A linear actuator that lifts the brushes of a floor sweeper needs its fixed end anchored to a 20 mm square steel cross tube. With the 6 mm clevis pin as datum, the tube's rear face is 20 mm ahead and its centre level with the pin, the equipment deck's underside is 37 mm above and wants support here, and the actuator's fork has a slot 6.5 mm wide that ends 16 mm behind the pin. The actuator's housing begins 20 mm behind the pin and reaches 19 mm above it; it pulls rearward with up to 400 N, nearly level, swinging 2 degrees either way, and 200 machines are built a year.

Since the pin lies level with the tube's centre, a flat plate in line with the pull loads the tube without twisting it. I cut it from 6 mm S235 by laser and weld its front edge to the tube. Six millimetres fills the 6.5 mm fork slot with a little play, and the 6.3 mm hole sees only 400 / (6 × 6) = 11 MPa from the pin.

Behind the pin the plate ends after 9 mm, which leaves 7 mm to the bottom of the slot as the actuator swings. Above, it grows into an arm whose flat top is 80 mm long and lies against the deck's underside, so one piece also props the deck. The arm's lower edge starts 21 mm above the pin and climbs to 33, clear of the housing. It is powder coated with the frame.

The model, in CadQuery:

```python
"""Actuator lug. About its pin; it is welded to the nose beam, and props the deck."""

import cadquery as cq

LUG_T = 6
FRAME_NOSE = -365
LUG_H = 37
LUG_R = 9
PIN_HOLE = 6.3
ACTUATOR_Y = -345

front = FRAME_NOSE - ACTUATOR_Y
lug = (
    cq.Workplane("XY")
    .polyline([(front, -LUG_R), (LUG_R, -LUG_R), (LUG_R, 21), (60, LUG_H - 4), (60, LUG_H), (front, LUG_H)])
    .close()
    .moveTo(0, 0)
    .circle(PIN_HOLE / 2)
    .extrude(LUG_T / 2, both=True)
)
for corner, r in [((LUG_R, -LUG_R), 8), ((LUG_R, 21), 8), ((60, LUG_H - 4), 2)]:
    lug = lug.edges(cq.selectors.NearestToPointSelector((*corner, 0))).fillet(r)

result = lug
```
